Twelve propeller blades are held by their roots between a hub flange and this part, which closes the stack from behind.

- Datum: the mid-plane of the blade roots. The roots are 24 mm thick, so their rear face is at +12 mm.
- The hub's pilot is 93.94 mm in diameter and passes through the middle.
- Twelve screws with 16 mm ground shoulders stand on a 148 mm circle. The shoulders end at +25 mm. M12 nuts on 24 mm washers follow and must clamp the stack.
- At 2,400 rpm each blade pulls outward with 23 kN, shared equally by the hub flange and this part.
- A spinner cone starts at +27 mm. The part's rim shows in the air stream, where the spinner's contour narrows from 192 to 183 mm in diameter. It may stand up to 3 mm off that contour.
- One per aircraft, 24 a year.

Each hole takes half a blade's pull, 11.5 kN. The part is a plain ring turned from 7075-T6.

Its thickness follows from the screws. The shoulders end at +25 mm, so a 14 mm plate reaches +26 mm. The nuts then clamp the plate and not the shoulders, and 1 mm stays free before the cone. The shoulders bear on 13 mm of it, so the pressure is 11,500 / (16 × 13) = 55 MPa.

The rim is a straight 188 mm cylinder, the spinner's diameter at mid-thickness. It stays within 3 mm of the contour, so a contoured edge isn't worth turning. It leaves 12 mm of metal outside each hole, and tear-out shear is 11,500 / (2 × 12 × 14) = 34 MPa.

The 94 mm bore centres on the hub's pilot. The twelve 16 mm holes are reamed together with the hub's, so that every shoulder bears in both plates. Paint finishes it, but the bore, the holes, the front face and the washers' seats are masked: the bore has only 0.03 mm of play a side on the pilot, less than a coat of paint, and paint in the clamped stack would creep and slacken the nuts.

CAD program (CadQuery, mm):

```python
"""Rear clamp plate."""

import math
import cadquery as cq

NACELLE_NOSE = 5100
SPINNER_TIP = 6565
NACELLE_RADIUS = 189
NACELLE_TAPER = 0.62
FRONT, REAR = 0, 1
BLADES = 12
ROWS_X, ROW_CLOCK = (6148, 6397), 7
TANGS = ((104, 130, 156), (48, 74, 98))  # inner radius, bolt circle's radius, outer radius
TANG_T = 24
CLAMP_PLATE = 14
BLADE_BOLT = (16, 50)  # a ground shoulder in double shear holds twice a blade's pull at 2400 rpm


def nacelle_radius(x):
    """Nacelle and spinners are one egg shape."""
    egg = lambda s: math.sqrt(s) * (1 - s) ** NACELLE_TAPER
    return NACELLE_RADIUS * egg((x - NACELLE_NOSE) / (SPINNER_TIP - NACELLE_NOSE)) / egg(0.5 / (0.5 + NACELLE_TAPER))


def rim(row, z):
    return round(2 * nacelle_radius(ROWS_X[row] + z))


chamfer = 0.5
face, pilot = TANG_T / 2, 2 * TANGS[REAR][0] - 2

blank = (
    cq.Workplane("XY", origin=(0, 0, face))
    .circle(rim(REAR, face + CLAMP_PLATE / 2) / 2)
    .circle(pilot / 2)
    .extrude(CLAMP_PLATE)
    .edges("%CIRCLE")
    .chamfer(chamfer)
)

result = (
    blank.faces(">Z")
    .workplane(origin=(0, 0, 0))
    .polarArray(TANGS[REAR][1], ROW_CLOCK, 360, BLADES)
    .hole(BLADE_BOLT[0])
)
```
